Between a round pinion housing and a worm gearbox on the same 25 mm shaft sits this connecting part, which carries the gearbox and its motor, 13 kg together, and takes up to 160 N m of reaction torque. From the shaft's axis: the housing ends in a 99.9 mm rim with four M6 threads on a circle of 88 mm at 75, 145, 215 and 285 degrees, counted anticlockwise from the right as seen from the gearbox; the gearbox comes with a flat adapter that has a 60 mm centring bore and holes for M8 screws at (±53, 58) and (±30, -103), put in from the gearbox's side. The gearbox case is 136 mm wide and reaches 72 mm up and 95 mm down. 200 sets a year are built in a machining shop.

Two centred joints with different screw patterns have to meet on one axis. A flat plate does it in 12 mm of length, milled from 6061.

On the housing side a recess of 100 mm, 2 mm deep, fits over the rim. On the other side a spigot of 59.96 mm, 3 mm high, enters the adapter. The screws then needn't centre anything. A 40 mm hole passes the shaft.

The torque puts 160 / (4 x 0.044) = 0.9 kN on each M6. Their heads are sunk 6.5 mm, because the adapter must lie flat over them; 3.5 mm of metal remains beneath. The M8 screws arrive from the gearbox's side, so their threads are cut right through this plate.

The outline follows the gearbox's width and top but runs down to 117 mm, to hold the two screws that pass below the case.

The model, in CadQuery:

```python
"""Drum plate. Closes the pinion housing, at z = 0; its spigot centres the gearbox's adapter.
Origin: on the shaft's axis. Seen from the gearbox, x points right and y up."""

import math
import cadquery as cq

M6_CLEAR, M6_COUNTERBORE = 6.6, 11
HEAD_SINK = 0.5
LEAD_IN = 0.5
GEARBOX_L = 136
GEARBOX_UP = 72
GEARBOX_CORNERS = [(y, z) for z in (58, -68) for y in (-53, 53)]
DRUM_PLATE_T = 12
PLATE_PILOT = (60, 3)
PLATE_DOWN, UPPER_SCREWS, LOWER_SCREWS = 117, GEARBOX_CORNERS[:2], [(-30, -103), (30, -103)]
RECESS = 2
HOUSING_D = 100
HOUSING_PASSAGE = 40
HOUSING_RIM_CIRCLE = 88
RIM_ANGLES = (75, 145, 215, 285)


def ring(d, angles):
    return [(d / 2 * math.cos(math.radians(a)), d / 2 * math.sin(math.radians(a))) for a in angles]


plate = (
    cq.Workplane("XY")
    .center(0, (GEARBOX_UP - PLATE_DOWN) / 2)
    .rect(GEARBOX_L, GEARBOX_UP + PLATE_DOWN)
    .extrude(DRUM_PLATE_T)
    .edges("|Z")
    .fillet(4)
)

plate = (
    plate.faces(">Z")
    .workplane(origin=(0, 0, 0))
    .tag("top")
    .circle((PLATE_PILOT[0] - 0.04) / 2)
    .extrude(PLATE_PILOT[1])
)

# A bored seat, H7, with its lead-in.
plate = (
    plate.faces("<Z")
    .workplane(origin=(0, 0, 0))
    .circle(HOUSING_D / 2)
    .cutBlind(-RECESS)
    .faces("<Z")
    .edges(cq.selectors.RadiusNthSelector(-1))
    .chamfer(LEAD_IN)
)

plate = plate.faces(">Z").workplane(origin=(0, 0, 0)).hole(HOUSING_PASSAGE)

plate = (
    plate.workplaneFromTagged("top")
    .pushPoints(ring(HOUSING_RIM_CIRCLE, RIM_ANGLES))
    .cboreHole(M6_CLEAR, M6_COUNTERBORE, 6 + HEAD_SINK)
)

# Tapped holes
plate = plate.workplaneFromTagged("top").pushPoints(UPPER_SCREWS + LOWER_SCREWS).hole(8)

result = plate
```
